A flooded thruster motor sits in the middle of a duct, and this piece holds it there. Datum: shaft axis, z toward the tail.

- Motor stem: a 9 mm foot from z -29 to -19, under a 12 mm shoulder; it is bonded in.
- The rotor, with a 40 mm hub, turns from z -16 on.
- Duct: pockets 7.3 mm wide at 0°, 90°, 180° and 270°, with seats at radius 42, z -16. A 2.9 mm tapping screw enters 7.5 mm at each.
- Nose cone, 40 mm across, on the face at z -29; two 2.9 mm tapping screws, 14 mm either side of the axis at 90°, reach 10 mm in.
- One 5 mm cable leaves sideways, to either hand.
- Water must reach the bearings, the front one by way of the nose cone's 19 mm hollow, which is closed but for this piece.
- 50 N thrust, 0.5 N·m; sea water; 80 a year.

The arms stand in the propeller's inflow, so they should be thin across it. Each is 4 mm thick and 11.5 mm long in the flow at the hub, 8 mm at the tip. A quarter of the thrust bends an arm by 12.5 N x 22 mm over 71 mm³, as its edges are round, or 3.9 MPa, and the torque adds about 2.5. PA12 carries that easily, and sintering makes arms and hub in one piece.

The hub is a 40 mm cup with a 4 mm floor, whose rim ends 1 mm short of the rotor. Its socket is 9.4 mm, which leaves 0.2 mm for adhesive, and the stem's shoulder lands on its end.

Posts behind the floor give the nose screws their depth. Two 5.6 mm holes at ±25° let the cable leave on either hand, so one base suits every thruster. Two 3 mm holes in the floor let air out and water in.

The model, in CadQuery:

```python
"""Motor base. Four swept arms round a hub, with the socket for the stem."""

import cadquery as cq

SIDES = (1, -1)
TAPPING_PILOT = 2.3
HUB_R = 20
ARM_Z = -16
ARM_END = 42
ARM_BOSS_D = 7
ARM_THICK = 4
BASE_FACE = -29
BASE_WEB = -25
BASE_RIM = -17
STEM_FOOT = 9
STEM_SEAT = -19
STEM_BOND = 0.2
VENT_R = 8
BASE_VENT_D = 3
NOSE_SCREW_R = 14
LEAD_ANGLE, LEAD_Z, THRUSTER_LEAD = 25, -22, 5

socket_r = STEM_FOOT / 2 + STEM_BOND
hub = [(socket_r, BASE_FACE), (HUB_R, BASE_FACE), (HUB_R, BASE_RIM), (HUB_R - 2.5, BASE_RIM), (HUB_R - 2.5, BASE_WEB), (socket_r + 1.6, BASE_WEB),
       (socket_r + 1.6, STEM_SEAT), (socket_r + 0.3, STEM_SEAT), (socket_r, STEM_SEAT - 0.3)]
screws = [(0, k * NOSE_SCREW_R) for k in SIDES]
vents = [(k * VENT_R, 0) for k in SIDES]

root_x, root_z = HUB_R - 1.5, (BASE_FACE + BASE_RIM) / 2
tip_x, tip_z = ARM_END - 3, ARM_Z - 1
arm_end = cq.Workplane("YZ", origin=(ARM_END, 0, ARM_Z))
arm = (
    cq.Workplane("YZ", origin=(root_x, 0, root_z))
    .slot2D(11.5, ARM_THICK, 90)
    .transformed(offset=(0, tip_z - root_z, tip_x - root_x))
    .slot2D(8, ARM_THICK, 90)
    .loft(combine=True)
    .union(arm_end.circle(ARM_BOSS_D / 2).extrude(-10))
    .cut(cq.Workplane("YZ", origin=(ARM_END, 0, ARM_Z)).circle(TAPPING_PILOT / 2).extrude(-8.5))
)

base = cq.Workplane("XZ").polyline(hub).close().revolve(360, (0, 0, 0), (0, 1, 0))
for k in range(4):
    base = base.union(arm.rotate((0, 0, 0), (0, 0, 1), 90 * k))

base = (
    base
    .union(cq.Workplane("XY", origin=(0, 0, BASE_WEB)).pushPoints(screws).circle(3.6).extrude(7.5))
    .cut(cq.Workplane("XY", origin=(0, 0, BASE_FACE)).pushPoints(screws).circle(TAPPING_PILOT / 2).extrude(12))
    .cut(cq.Workplane("XY", origin=(0, 0, BASE_FACE)).pushPoints(vents).circle(BASE_VENT_D / 2).extrude(BASE_WEB - BASE_FACE))
)

lead = cq.Workplane("YZ", origin=(HUB_R + 1, 0, LEAD_Z)).circle((THRUSTER_LEAD + 0.6) / 2).extrude(-5)
for k in SIDES:
    base = base.cut(lead.rotate((0, 0, 0), (0, 0, 1), k * LEAD_ANGLE))

result = base
```
